Design the first gear of a toy robot's wheel drive, the one on the motor shaft. It drives an acetal gear with 28 teeth, module 0.4, 20° pressure angle and a profile shift of −0.4. That gear's face is 1.6 mm wide, it floats 0.15 mm each way, and its centre is 7.2 mm away. The reduction is 3.5:1.

The shaft is 1 mm in diameter, with a knurl 1.08 mm across. It turns at 12,000 rpm in both directions. The motor gives 0.13 mN m running and 0.5 mN m at stall. The gear goes on with a hand press and must never slip. The chamber is greased. We use 100,000 a year.

A reduction of 3.5 from 28 teeth leaves 8 teeth. That few would be deeply undercut at the root, so the profile is shifted out by 0.4 modules, which matches the large gear's −0.4 and keeps the 7.2 mm centre distance. The tips are trimmed by 0.12 modules.

The shift also thickens the root circle to 2.5 mm, which leaves 0.76 mm of plastic around the 1 mm bore. The knurl, 0.08 mm larger than the bore, bites into it and carries the torque. At stall the tooth force is only 0.5 / 1.6 = 0.3 N.

PA6 is tough enough for the press fit and runs well against acetal. Injection moulding forms teeth and bore in the same mould half, so they run true to each other. The gear is 2.5 mm wide, so its mate's 1.6 mm face stays fully covered as it floats. A small lead-in at one end starts the shaft.

CAD program (build123d, mm):

```python
"""Pinion."""

import math
from build123d import *

DRAFT = 0.5
LEAD_IN = 0.3
MODULE = 0.4
MOTOR_TEETH = 8
SHIFT = 0.4
BACKLASH = 0.08
PINION_W = 2.5
MOTOR_SHAFT_D = 1


def sin(angle):
    return math.sin(math.radians(angle))


def cos(angle):
    return math.cos(math.radians(angle))


def tan(angle):
    return math.tan(math.radians(angle))


def polar(radius, angle):
    return Vector(radius * cos(angle), radius * sin(angle))


def pins(places, d, root, tip, draft=DRAFT):
    """Bosses or cored holes along z, d across at the tip and growing toward the root; up to 3 long they are straight."""
    length, way = abs(tip - root), math.copysign(1, tip - root)
    planes = [Plane((*tuple(p)[:2], root), z_dir=(0, 0, way)) for p in places]
    if length <= 3 or not draft:
        return [Solid.make_cylinder(d / 2, length, plane) for plane in planes]
    return [Solid.make_cone(d / 2 + length * tan(draft), d / 2, length, plane) for plane in planes]


def holes(places, d, mouth, floor, draft=DRAFT, lead_in=LEAD_IN):
    """Cored holes with a lead-in at the mouth."""
    way = math.copysign(1, floor - mouth)
    cones = [Solid.make_cone(d / 2 + lead_in, d / 2 - 0.1, lead_in + 0.1, Plane((*tuple(p)[:2], mouth), z_dir=(0, 0, way))) for p in places]
    return pins(places, d, mouth, floor, draft) + cones


def gear_plan(teeth):
    """20 degree involute teeth, one of them on +x; small gears are shifted out and large ones in"""
    shift = SHIFT if teeth < 17 else -SHIFT
    pitch_r = MODULE * teeth / 2
    base_r, root_r = pitch_r * cos(20), pitch_r - MODULE * (1.25 - shift)
    tip_r = pitch_r + MODULE * (1 + shift - (0.12 if shift > 0 else 0))
    involute = lambda r: math.degrees(math.sqrt((r / base_r) ** 2 - 1) - math.acos(base_r / r))
    thickness = MODULE * (math.pi / 2 + 2 * shift * tan(20)) - BACKLASH / 2
    at_base = math.degrees(thickness / 2 / pitch_r) + involute(pitch_r)
    flank = [(r, at_base - involute(r)) for r in (base_r + (tip_r - base_r) * (k / 5) ** 1.5 for k in range(6))]
    edges, step = [], 360 / teeth
    for k in range(teeth):
        rise, fall = [polar(r, k * step - a) for r, a in flank], [polar(r, k * step + a) for r, a in reversed(flank)]
        root = [polar(root_r, k * step + a) for a in (at_base, step / 2, step - at_base)]
        edges += [Edge.make_line(polar(root_r, k * step - at_base), rise[0]), Edge.make_spline(rise)]
        edges.append(Edge.make_three_point_arc(rise[-1], polar(tip_r, k * step), fall[0]))
        edges += [Edge.make_spline(fall), Edge.make_line(fall[-1], root[0]), Edge.make_three_point_arc(*root)]
    return Face(Wire(edges))


with BuildPart() as pinion:
    extrude(gear_plan(MOTOR_TEETH), PINION_W)
    add(holes([(0, 0)], MOTOR_SHAFT_D, PINION_W, 0, 0, 0.15), mode=Mode.SUBTRACT)

result = pinion.part
```
